Design the boom that holds one motor of a cargo drone and hides its wires.
- Distances run from the craft's centre. The boom starts at 247 mm, in a sleeve of 30.2 mm bore whose gripping collar ends at 392 mm.
- A level M4 bolt crosses it at 368 mm.
- The motor's axis is at 890 mm. A clamp of 30 mm bore grips the boom from 857 to 923 mm, where the boom ends.
- A plug holder, 27.7 mm in diameter, is bonded into the inner end.
- A lamp's spigot, 27.8 mm in diameter, fits the outer end. An M3 screw from the motor's side holds it, at 917 mm.
- The motor controller's socket, 14 mm across, reaches 2 mm into the boom on the motor's axis. The wires' plug, just as wide, is drawn out through the same opening.
- The motor lifts up to 116 N.
- 320 a year; cost counts more than the last gram.

With 30 mm outside and a 27.8 mm spigot inside, the wall can be 1 mm. The question is whether aluminium is enough at that wall. At the collar's end the motor's lever is 498 mm, so 116 N makes 58 N m. The section modulus is 639 mm³ and the stress 90 MPa, under 40 % of the 240 MPa at which 6061-T6 yields. The tip would rise about 7 mm. Carbon would save some 70 g a boom, at a higher price.

The tube is stock, sawn to 676 mm, and weighs about 166 g. The 4.2 mm cross hole is level, so it lies where vertical bending stresses the wall least.

The plug's hole is 15 mm and goes through the motor's side only. It sits in the middle of the clamp, where bending is small and the clamp backs the wall. The lamp's 3.4 mm screw hole is on the same side.

The model, in OpenSCAD:

```openscad
// Arm tube. z runs outward from the inner end. The wall is whole all round at both ends of the clamp.

$fn = 96;

MOTOR_R = 890;
CLEAR_M3 = 3.4;  // clearance hole for M3; every screw that stays in metal is set with thread locker
LINER_IN = 234;
BUSH_L = 6;
TUBE_D = 30;
TUBE_WALL = 1;
COLLAR_D = 35;
CROSS_R = 368;
CROSS_HOLE = 4.2;
INSERT_FLANGE = 2;
PLUG_FLANGE = [26, 1.5];
MATE_GAP = 2;
CLAMP_L = 66;
DRIVE_PLUG_D = 14;
WIRE_HOLE = DRIVE_PLUG_D + 1;
TIP_SCREW_X = 27;
TUBE_IN = LINER_IN + BUSH_L + 2 * PLUG_FLANGE[1] + MATE_GAP + INSERT_FLANGE;
TUBE_OUT = MOTOR_R + CLAMP_L / 2;

module tube(d, wall, length) {
    linear_extrude(length)
        difference() {
            circle(d = d);
            circle(d = d - 2 * wall);
        }
}

module cross_hole(z, d = CROSS_HOLE) {
    translate([0, 0, z])
        rotate([90, 0, 0])
            cylinder(d = d, h = 2 * COLLAR_D, center = true);
}

difference() {
    tube(TUBE_D, TUBE_WALL, TUBE_OUT - TUBE_IN);
    cross_hole(CROSS_R - TUBE_IN);

    // wire and tip screw holes, through the -x wall only
    for (hole = [[0, WIRE_HOLE], [TIP_SCREW_X, CLEAR_M3]])
        translate([0, 0, MOTOR_R - TUBE_IN + hole[0]])
            rotate([0, -90, 0])
                cylinder(d = hole[1], h = TUBE_D);
}
```
